A long tube serves as handle and vacuum line of a carton lifter. This part joins its lower end to the suction cup.

Heights in mm above the cup's lip:
- Cup: female G1/2 thread in a boss whose face is at 32; free depth down to 15.
- Tube: aluminium, 40 outside, its end at 42. Inside it has a smooth 35 mouth, 9.5 deep, then an M34 × 2 thread to a depth of 30.
- A plastic housing with a 40.6 bore surrounds the joint from 18 to 60 and steadies the tube.
- Air passes on to a hose of 6.5 bore; this part must not throttle it.
- Pull up to 1,090 N. The user also twists cartons by the tube.
- It must hold vacuum for years. 60 a year.

Everything here is round and on one axis, so the part is turned from 6061-T6 bar, which keeps the hand-held tool light.

A 40 mm collar fills the 10 mm between cup and tube and gives both a face to tighten against. It is flush with the tube and slips into the housing. Below it is the G1/2 thread, 14 mm long including a relief under the collar; above it the M34 × 2 thread, which ends 23 mm inside the tube.

The tube's smooth mouth is used for an O-ring, 31 × 2 mm. Its groove is 31.8 mm across, so the ring is squeezed from 2 to 1.6 mm. The threads are set with locking sealant, which also resists the twisting.

The 12 mm bore is well above the hose's 6.5. At the thread relief it leaves 147 mm² of metal: 1,090 / 147 = 7 MPa.

The part in build123d (millimetres):

```python
"""Stem foot."""

from build123d import *

G_HALF = (20.955, 1.814)


def stepped(start, *steps, edge=0.5, inside=False):
    """A turned outline (diameter, z) from steps (diameter, up to z), with each proud edge chamfered."""
    points, z0, into = [], start, 2 * edge * (1 if inside else -1)
    proud = lambda d, k: not 0 <= k < len(steps) or (steps[k][0] - d) * into / edge > 4 * edge
    for k, (d, z1) in enumerate(steps):
        points += [(d + into, z0), (d, z0 + edge)] if proud(d, k - 1) else [(d, z0)]
        points += [(d, z1 - edge), (d + into, z1)] if proud(d, k + 1) else [(d, z1)]
        z0 = z1
    return points


CUP_H = 18
CUP_BOSS = 32
STEM_D = 40
STEM_Z = (42, 890)
STEM_THREAD, STEM_MOUTH, PLUG, PLUG_SEAT = (34, 2, 30), (35, 9.5), 23, 6  # M34 x 2 and the O-ring's seat
PIPE_RELIEF = (18.2, CUP_BOSS - 3.5, 3.5)  # thread relief: diameter, from, width
RING_GROOVE = (31.8, 1.5, 2.7)  # diameter, from the shoulder, width
STEM_FOOT = stepped(CUP_H, (G_HALF[0], CUP_BOSS), (STEM_D, STEM_Z[0]), (STEM_MOUTH[0] - 0.1, STEM_Z[0] + PLUG_SEAT), (STEM_THREAD[0], STEM_Z[0] + PLUG))
STEM_FOOT_BORE = 12


def outline(points, r=0, plane=Plane.XY):
    turn = sum(a[0] * b[1] - b[0] * a[1] for a, b in zip(points, [*points[1:], points[0]]))
    with BuildSketch(plane) as sketch:
        Polygon(*(points if turn > 0 else points[::-1]), align=None)
        if r:
            fillet(sketch.vertices(), r)
    return sketch.sketch


def spin(points, mode=Mode.ADD):
    """Revolves a half section (r, z) about z."""
    revolve(outline(points, plane=Plane.XZ), Axis.Z, mode=mode)


def turned(outside, bore=None):
    bore = bore or [(0, outside[0][1]), (0, outside[-1][1])]
    spin([(d / 2, z) for d, z in outside + bore[::-1]])


def groove(d, z, width):
    spin([(d / 2, z), (d, z), (d, z + width), (d / 2, z + width)], Mode.SUBTRACT)


FOOT_GROOVE = (RING_GROOVE[0], STEM_Z[0] + RING_GROOVE[1], RING_GROOVE[2])

with BuildPart() as foot:
    turned(STEM_FOOT, [(STEM_FOOT_BORE, z) for z in (CUP_H, STEM_Z[0] + PLUG)])
    groove(*FOOT_GROOVE)
    groove(*PIPE_RELIEF)

result = foot.part
```
